Four of these hold a servo motor's front flange, housing and rear housing together, all three of aluminium. Distances run back from the mounting face.

- The flange has 6 mm counterbores with their floor at 4.8 mm. Nothing may stand proud of the mounting face.
- 3.4 mm clearance holes lead on to 90 mm, where the rear housing's M3 thread begins. It is 6.5 mm deep.
- The joints must carry 3.82 N m of peak torque by friction, with the screws 30.6 mm from the axis.
- The body warms from 20 to about 110 °C and must stay tight without locking compound.
- Need: 80,000 a year.

Friction at 0.15 needs 3820 / 30.6 / 0.15 = 830 N of clamping, about 210 N a screw, which is little for an M3. Heat asks more. Over the 85 mm clamped length, 90 K makes aluminium grow about 0.09 mm more than steel, up to about 210 MPa extra in the screw. That calls for 23MnB4 hardened to class 8.8.

The length under the head is 90 mm, so the tip reaches 94.8 mm. That puts 4.8 mm, chamfer included, into the thread and leaves 1.7 mm before it ends. No standard M3 is this long, so it is cold-headed, and its thread is rolled. The long shank stretches and keeps the joint tight.

The cap head is 5.5 mm across and 3 mm high. It clears the counterbore by 0.25 mm all round and ends 1.8 mm below the mounting face. It has a 2.5 mm hexagon socket, and the tip is chamfered to find the far thread.

The part in CadQuery (millimetres):

```python
"""Tie screw. z = 0 is the underside of the head, 4.8 behind the mounting face; z runs forward, so the tip is at z = -90."""

import math

import cadquery as cq

TIE_L = 90
SOCKET_DEPTH = 0.55
CAP_HEADS = {2.5: (4.5, 2), 3: (5.5, 2.5), 4: (7, 3)}  # ISO 4762: head and key


def cap_head(d):
    r = CAP_HEADS[d][0] / 2
    return [(r, 0), (r, 0.9 * d), (r - 0.08 * d, d), (0, d)]


def screw_shank(d, length):
    return [(0, -length), (0.38 * d, -length), (d / 2, 0.12 * d - length), (d / 2, 0)]


d = 3
length = TIE_L

socket = (
    cq.Workplane("XY", origin=(0, 0, d))
    .polygon(6, CAP_HEADS[d][1] / math.cos(math.pi / 6))
    .extrude(-SOCKET_DEPTH * d)
)

screw = (
    cq.Workplane("XZ")
    .polyline(screw_shank(d, length) + cap_head(d))
    .close()
    .revolve(360, (0, 0), (0, 1))
    .cut(socket)
)

result = screw
```
